Each front wheel of a patrol robot steers on a fixed, ground pin of 15.98 mm, and the knuckle needs a greased bearing at each end of its bore. Heights are from the wheel's axis: the 20 mm bore runs from −24 to 24 mm, and a steering arm with a 20.3 mm hole lies on top, up to 32 mm. The fork that holds the pin has its lower face at −26.5 mm, and a hardened washer, 26 mm across, has its underside at 34 mm; 0.5 mm of play must remain. The wheel turns up to 36 degrees. Over an edge it brings 2 kN of thrust onto the upper end, and 150 N m of tilt. Water and grit get near. The yearly need is 160.

Slow swings under high load suit a plain bearing. I turn it from phosphor bronze bar, which bears shocks and runs on greased steel.

One flanged form serves both ends. The 2 mm flange, 28 mm across, takes the thrust: 2 kN on the ring under the washer is about 6 MPa. Two flanges also fill the fork and leave the 0.5 mm of play.

The body is 22 mm long. The upper one passes 8 mm of steering arm and still has 14 mm in the knuckle. The bearings' middles are then 36 mm apart, so the tilt loads each with 150/0.036 = 4.2 kN, or 11 MPa.

The outside is 20.03 mm, a press fit of 0.03. Pressing in closes the 16.06 mm bore by up to as much, which leaves 0.05 to 0.08 mm for grease. Lead-ins of 0.5 mm are at the inner end only.

CAD program (OpenSCAD, mm):

```openscad
// Kingpin bush. Here z = 0 is the flange's outer face, not the wheel's axis,
// and the body points up, as at the lower end; the upper bush is turned over.

$fn = 96;

lead_in = 0.5;

bore = 16.06;
outside = 20.03;
flange = 28;
rim = 2;
length = 22;

module kingpin_bush_profile() {
    r = bore / 2;
    big = outside / 2;
    top = rim + length;

    polygon([
        [r, 0],
        [flange / 2, 0],
        [flange / 2, rim],
        [big, rim],
        [big, top - lead_in],
        [big - lead_in, top],
        [r + lead_in, top],
        [r, top - lead_in]
    ]);
}

module kingpin_bush() {
    rotate_extrude()
        kingpin_bush_profile();
}

kingpin_bush();
```
